Two parallel legs of 2.5 mm hardened strip make up the handle of a filter wrench. They turn together on a barrel, 15.5 mm long and 12.5 mm in outside diameter, which sits between them on a rivet. Your part keeps the legs apart at a second rivet, whose axis is parallel and 12.5 mm from the first. That rivet is 7.2 mm thick and is clinched tight, clamping legs and spacer together.

The legs must end up lightly sprung against the barrel's ends, so that the handle holds its angle. The barrel turns past the spacer and must not touch it. At the end of the swivel, beyond 90° each way, the spacer strikes the side of the lever and stops the handle. Oil and damp are normal. The yearly number is 100,000.

Length is what matters here. At 15.4 mm the sleeve is 0.1 mm shorter than the barrel, so the clinched rivets pull the legs onto the barrel's ends and leave a light drag. A longer sleeve than the barrel would hold the legs off it.

The barrel's surface is 12.5 - 6.25 = 6.25 mm from this rivet's axis. An outside diameter of 10 mm leaves 1.25 mm between them. The 7.4 mm hole passes the rivet with 0.2 mm to spare and leaves a 1.3 mm wall to take the clamping and the knocks at the end stop.

I form it cold from C10C wire: a slug is squared, extruded to a cup and pierced, which gives square ends without turning. The outer edges have 0.3 mm chamfers, and the piece is blackened against rust.

CAD program (OpenSCAD, mm):

```openscad
// Spacer.

$fn = 96;

SHEET = 2.5;  // the strip that the legs and the barrel are bent from
PLAY = 0.3;
RIVET_FIT = 0.2;
LINK_W = 15.5;
BARREL_R = 1.5 * SHEET;  // the tightest bend that C45 strip takes
NIP = 0.1;  // the spacer is this much shorter than the barrel, so the rivets spring the tempered legs onto its ends
SPACER_D = 10;
EDGE_R = 0.3;
RIVET_D = 2 * BARREL_R - PLAY;
RIVET_HOLE_R = (RIVET_D + RIVET_FIT) / 2;
LEG_GAP = LINK_W - NIP;

module spacer() {
    r = SPACER_D / 2;
    h = LEG_GAP / 2;
    rotate_extrude()
        polygon([
            [RIVET_HOLE_R, -h],
            [r - EDGE_R, -h],
            [r, -h + EDGE_R],
            [r, h - EDGE_R],
            [r - EDGE_R, h],
            [RIVET_HOLE_R, h]
        ]);
}

spacer();
```
